This part joins a horizontal roller beam to the upright plate that carries it. Datum: middle of the part's front edge, on the beam's top face; x right, y back, in mm.

- Beam below: M4 threads at (±45.5, 7) and (±45.5, 43). Two 4 mm dowels at (±30, 25) stand 4 proud.
- Upright above: 74 wide and 8 thick, its rear face at y 50. It has M3 threads in its lower edge at x ±31 and ±10, y 46, and two 4 mm dowels at (±20.5, 46), also 4 proud.
- The beam must come off with the upright left in place.
- A slide's face stands at y 50; nothing may pass it.
- The roller pushes up with 50 N at y 21.
- Twenty are needed a year.

Two joints meet here from opposite sides, and the screw heads must not foul either neighbour. I use a flat plate of aluminium 6061-T6, milled to 110 × 50 × 8 mm.

The M3 screws for the upright enter from below, with heads sunk 3.4 mm so that the beam lies flat. The upright therefore goes on first. The M4 beam screws enter from above at x ±45.5. Their 8 mm counterbores end 4.5 mm outside the upright, so a key reaches them with the upright in place.

Strength does not set the thickness: 50 N × 25 mm over a full section of 110 × 8 mm is about 1 N/mm². The blind dowel holes do matter. They are 4.5 mm deep, and their drill points still leave nearly 2 mm of floor. Each dowel pair meets one reamed hole and one slot that points at it, so neither spacing needs a tight tolerance.

The model, in build123d:

```python
"""Head foot."""

import math
from typing import NamedTuple
from build123d import *

LEAD_IN = 0.5  # chamfer on reamed holes over 6 mm; the dowel holes here get 0.3
DOWEL_D = 4
DOWEL_PLAY, DOWEL_FLOAT = 0.04, 2  # across and along the slot that takes the second dowel of a pair
SOLE_W, SOLE_L, SOLE_T = 110, 50, 8  # head foot
SOLE_SCREWS = [(x, y) for x in (-45.5, 45.5) for y in (7, 43)]
SOLE_DOWELS = [(-30, 25), (30, 25)]
UPRIGHT_T = 8
UPRIGHT_FIXINGS = (-31, -10, 10, 31)  # from below
UPRIGHT_DOWELS = (-20.5, 20.5)
UP = (0, 0, 1)
DOWN = (0, 0, -1)
CLEARANCE = {3: 3.4, 4: 4.5, 5: 5.5, 6: 6.6}
COUNTERBORE = {3: (6, 3.4), 4: (8, 4.4), 5: (10, 5.5), 6: (11, 6.5)}
POINT = math.tan(math.radians(20)) / 2  # height of a 140 degree drill point, in diameters
HANGING = (Align.CENTER, Align.CENTER, Align.MAX)


class Holes(NamedTuple):
    """Like holes that run along way from their mouths. A pilot is the smaller hole that goes on below a thread or a reamed length; a stretch makes a slot."""
    kind: str
    d: float
    depth: float
    way: tuple
    mouths: list
    through: bool = False
    pilot: tuple = None
    counterbore: tuple = None
    lead_in: float = 0
    pitch: float = 0
    stretch: tuple = None


def clearance(m, depth, way, mouths, sunk=False):
    return Holes("drilled", CLEARANCE[m], depth, way, mouths, True, counterbore=COUNTERBORE[m] if sunk else None)


def reamed(d, depth, way, mouths, through=False):
    return Holes("reamed", d, depth, way, mouths, through, (round(d - 0.2, 1), depth + 1), lead_in=LEAD_IN if d > 6 else 0.3)


def dowel_pair(depth, way, mouths, through=False, name="dowel"):
    """A reamed hole locates the piece on one dowel. A slot that points at that hole clocks it on the other, whatever their distance."""
    first, second = mouths
    hole, stretch = reamed(DOWEL_D, depth, way, [first], through), (Vector(second) - Vector(first)).normalized() * DOWEL_FLOAT
    return {f"{name} hole": hole, f"{name} slot": Holes("slot", DOWEL_D + DOWEL_PLAY, depth, way, [second], through, lead_in=hole.lead_in, stretch=tuple(stretch))}


def facing(mouth, way):
    """The place at a mouth whose -z runs along way."""
    return Plane(mouth, z_dir=-Vector(way)).location


def slot_section(slots, grow=0):
    """At the slots' mouths, facing the way they run."""
    stretch, wide = Vector(slots.stretch), slots.d + 2 * grow
    with BuildSketch(*[Plane(mouth, x_dir=stretch, z_dir=slots.way) for mouth in slots.mouths]) as section:
        SlotOverall(wide + stretch.length, wide)
    return section.sketch


def cut_holes(patterns):
    """Cuts each named pattern of holes from the part that is being built."""
    for holes in patterns.values():
        if holes.kind == "slot":
            extrude(slot_section(holes), amount=holes.depth, mode=Mode.SUBTRACT)
            extrude(slot_section(holes, holes.lead_in), amount=holes.lead_in, taper=45, mode=Mode.SUBTRACT)
            continue
        with Locations(*[facing(mouth, holes.way) for mouth in holes.mouths]):
            Cylinder(holes.d / 2, holes.depth, align=HANGING, mode=Mode.SUBTRACT)
            if holes.counterbore:
                Cylinder(holes.counterbore[0] / 2, holes.counterbore[1], align=HANGING, mode=Mode.SUBTRACT)
            if holes.lead_in:
                Cone(holes.d / 2, holes.d / 2 + holes.lead_in, holes.lead_in, align=HANGING, mode=Mode.SUBTRACT)
            if not holes.through and holes.kind in ("drilled", "tapped", "reamed"):
                d, depth = holes.pilot or (holes.d, holes.depth)
                if holes.pilot:
                    Cylinder(d / 2, depth, align=HANGING, mode=Mode.SUBTRACT)
                with Locations((0, 0, -depth)):
                    Cone(0, d / 2, POINT * d, align=HANGING, mode=Mode.SUBTRACT)


SOLE_HOLES = {
    "beam screws": clearance(4, SOLE_T, DOWN, [(x, y, SOLE_T) for x, y in SOLE_SCREWS], sunk=True),
    "upright screws": clearance(3, SOLE_T, UP, [(x, SOLE_L - UPRIGHT_T / 2, 0) for x in UPRIGHT_FIXINGS], sunk=True),
    **dowel_pair(4.5, UP, [(x, y, 0) for x, y in SOLE_DOWELS]),
    **dowel_pair(4.5, DOWN, [(x, SOLE_L - UPRIGHT_T / 2, SOLE_T) for x in UPRIGHT_DOWELS], name="upright dowel"),
}

with BuildPart() as foot:
    with BuildSketch():
        Rectangle(SOLE_W, SOLE_L, align=(Align.CENTER, Align.MIN))
    extrude(amount=SOLE_T)
    cut_holes(SOLE_HOLES)

result = foot.part
```
